- Part of the duct from an air cleaner to a turbocharger: it leads the filtered air, up to 0.5 kg/s, downhill from a level pipe to a rubber hose.
- Datum: the knee, where the level pipe's centreline meets this part's.
- Level pipe: steel, 138 mm outside, 2 mm wall. The two are joined for good at the knee, airtight, since dust would reach the compressor.
- Hose: a 45° elbow of 138 mm bore, bent to a 130 mm centreline radius, with a 35 mm straight cuff that a clip closes on this part. Its far end points level into the compressor, whose axis is 176 mm below the knee and whose inlet face is 250 mm ahead.
- The duct hangs between rubber hoses, so weight counts.
- Light suction inside, drips outside, engine vibration.
- Quantity: 50 a year.

With a 45° hose the leg must fall at 45°. The centrelines meet 176 / sin 45° = 249 mm from the knee, and the hose's bend takes up 130 × tan 22.5° = 54 mm of that. The leg therefore ends 195 mm from the knee, just where the bend begins, and fills the straight cuff.

It is S235 tube, 138 × 2 mm, the same as the level pipe, so the walls meet flush. One end is sawn square for the hose. The other is mitred at 22.5°, half the turn, which gives both tubes the same oval edge to weld. The leg measures 166 mm along the inside of the knee and 224 mm along the outside.

A mitre takes one saw cut, where a bend in tube this wide needs large tooling. It costs little suction: at 30 m/s and an assumed loss factor of 0.3, under 0.2 kPa.

The thin wall keeps the leg to about 1.3 kg on its hoses.

CAD program (OpenSCAD, mm):

```openscad
// Intake leg.

$fn = 192;

PIPE_D = 138;
PIPE_WALL = 2;
PIPE_DROP = 45;
PIPE_LEG = 195;
START = -50;
eps = 0.01;

// A straight round pipe along z, from start to end.
module pipe(d, start, end, bore) {
    translate([0, 0, start])
        difference() {
            cylinder(d = d, h = end - start);
            translate([0, 0, -eps])
                cylinder(d = bore, h = end - start + 2 * eps);
        }
}

difference() {
    rotate([0, 90 + PIPE_DROP, 0])
        pipe(PIPE_D, START, PIPE_LEG, bore = PIPE_D - 2 * PIPE_WALL);

    // Mitre through the origin, halfway between level and downhill
    rotate([0, 90 + PIPE_DROP / 2, 0])
        translate([-PIPE_D, -PIPE_D, -2 * PIPE_D])
            cube(2 * PIPE_D);
}
```
